Workers in gloves draw small window drawers out of a laser head by a grip on the drawer's front plate, pulling with up to 50 N. The plate is 76 mm wide, 3 mm thick and 17 or 19 mm high; from its centre, two M3 x 12 screws at x = ±14 go through grip and plate and must reach 7 mm into the tray behind, and the drawer's own screws, with 5.5 mm heads, sit at x = ±35 and need a key from the front while the grip is on. The drawers should be easy to spot on a grey machine, and 450 grips are needed a year.

The grip is a bar with a lip along each long edge, held between finger and thumb. It is 13.5 mm high, so even the 17 mm plate leaves a 1.75 mm step above and below it, and it stands 12 mm proud.

The lips are there for the 50 N pull. On straight edges only friction would hold, and at 0.3 for a glove on anodised aluminium the pinch would have to be 50 / (2 × 0.3) = 83 N, more than many hands can give. So a recess 2 mm deep and 9 mm wide runs along each long edge, next to the plate, and the fingers pull behind a 3 mm lip.

A plugged hose end hangs in front of the upper drawer, where a bar 12 mm thick would touch it. The designer of the hoses is asked to let it hang 10 mm farther forward.

The length is set by the drawer's screws. Their heads begin 32.25 mm from the centre and the grip ends at 31.5 mm, which leaves 0.75 mm and a free way for the key.

The counterbores are 10 mm deep, so the M3 heads lie 7 mm below the grip's front and 2 mm of metal remains under them. Between counterbore and recess the wall is 1.75 mm. With the 3 mm plate, a 12 mm screw then reaches the 7 mm asked for. Each screw carries only 25 N.

Corners of 4.5 mm radius and 0.5 mm chamfers spare the gloves. It is milled from 6061 and anodised orange, so that the drawers stand out.

The model, in build123d:

```python
"""Drawer grip."""

import math
from typing import NamedTuple
from build123d import *

CORNER = 1.5
EDGE = 0.5
CLEARANCE = {3: 3.4, 4: 4.5, 5: 5.5, 6: 6.6}
COUNTERBORE = {3: 6, 4: 7.5, 5: 9.5, 6: 11}
POINT_ANGLE = 140  # of the drills
GRIP_W, GRIP_H, GRIP_T, GRIP_CORNER, GRIP_SCREW_X = 63, 13.5, 12, 4.5, 14
RECESS_W, RECESS_DEPTH = 9, 2  # along each long edge, next to the plate: the fingers pull behind the lip that is left
GRIP_SINK = 10  # leaves 2 mm under the screws' heads
WAYS = {"+X": (1, 0, 0), "-X": (-1, 0, 0), "+Y": (0, 1, 0), "-Y": (0, -1, 0), "+Z": (0, 0, 1), "-Z": (0, 0, -1)}


class Holes(NamedTuple):
    """Like holes in one face. side: the way it looks; level: its coordinate; at: centres on the other two axes."""
    name: str
    side: str
    level: float
    at: list
    d: float
    depth: float
    through: bool = False
    thread: tuple = None  # major diameter, pitch, depth
    sink: tuple = None  # counterbore: diameter, depth
    reamed: bool = False
    flat: bool = False  # springs and screw heads stand on flat floors

    def mouths(self):
        k = "XYZ".index(self.side[1])
        return [Vector(*p[:k], self.level, *p[k:]) for p in self.at]

    def seats(self, lift=0.0):
        """Where a screw's head or a fitting bears, z pointing out of the hole."""
        way = Vector(WAYS[self.side])
        return [Plane(p + way * (lift - (self.sink[1] if self.sink else 0)), z_dir=way).location for p in self.mouths()]


def bolted(name, side, level, at, d, thick, sunk=0):
    return Holes(name, side, level, at, CLEARANCE[d], thick, True, sink=(COUNTERBORE[d], sunk) if sunk else None)


def pair(a, b):
    return [(-a, b), (a, b)]


def table(*sets):
    return {holes.name: holes for holes in sets}


GRIP_HOLES = table(bolted("screws", "+Z", GRIP_T, pair(GRIP_SCREW_X, 0), 3, GRIP_T, GRIP_SINK))
DOWN = (Align.CENTER, Align.CENTER, Align.MAX)


def point_length(d):
    return d / 2 / math.tan(math.radians(POINT_ANGLE / 2))


def drill(sets):
    """Cuts each set of holes: drilling and point, thread at its major diameter, counterbore, lead-in."""
    for holes in sets.values():
        way = Vector(WAYS[holes.side])
        mouths = [Plane(p, z_dir=way).location for p in holes.mouths()]
        with Locations(*mouths):
            Cylinder(holes.d / 2, holes.depth, align=DOWN, mode=Mode.SUBTRACT)
            if holes.thread:
                Cylinder(holes.thread[0] / 2, holes.thread[2], align=DOWN, mode=Mode.SUBTRACT)
            if holes.sink:
                Cylinder(holes.sink[0] / 2, holes.sink[1], align=DOWN, mode=Mode.SUBTRACT)
            if holes.reamed:
                Cone(holes.d / 2 - 0.1, holes.d / 2 + 0.3, 0.4, align=DOWN, mode=Mode.SUBTRACT)
            if not holes.through and not holes.flat:
                with Locations((0, 0, -holes.depth)):
                    if holes.reamed:
                        Cylinder(holes.d / 2 - 0.1, 1, align=DOWN, mode=Mode.SUBTRACT)
                    with Locations((0, 0, -holes.reamed)):
                        d = holes.d - 0.2 * holes.reamed
                        Cone(0, d / 2, point_length(d), align=DOWN, mode=Mode.SUBTRACT)


def slab(width, depth, thick, corner=CORNER, centre=(0, 0), edge=EDGE, cropped=False):
    """A plate on z = 0 with chamfered edges; its corners are round, or cropped at 45 degrees."""
    with BuildSketch() as outline:
        with Locations(centre):
            Rectangle(width, depth)
        (chamfer if cropped else fillet)(outline.vertices(), corner)
    plate = extrude(outline.sketch, amount=thick)
    chamfer(plate.edges().group_by(Axis.Z)[0] + plate.edges().group_by(Axis.Z)[-1], edge)


with BuildPart() as grip:
    slab(GRIP_W, GRIP_H, GRIP_T, GRIP_CORNER)
    outside, floor = GRIP_H / 2, GRIP_H / 2 - RECESS_DEPTH
    recess = [(floor, 0), (outside + 1, 0), (outside + 1, RECESS_W + EDGE + 1), (outside - EDGE, RECESS_W), (floor, RECESS_W)]  # it chamfers the lip's rear edge too
    with BuildSketch(Plane.YZ):
        for side in (1, -1):
            Polygon(*[(side * y, z) for y, z in recess], align=None)
    extrude(amount=GRIP_W / 2, both=True, mode=Mode.SUBTRACT)
    drill(GRIP_HOLES)

result = grip.part
```
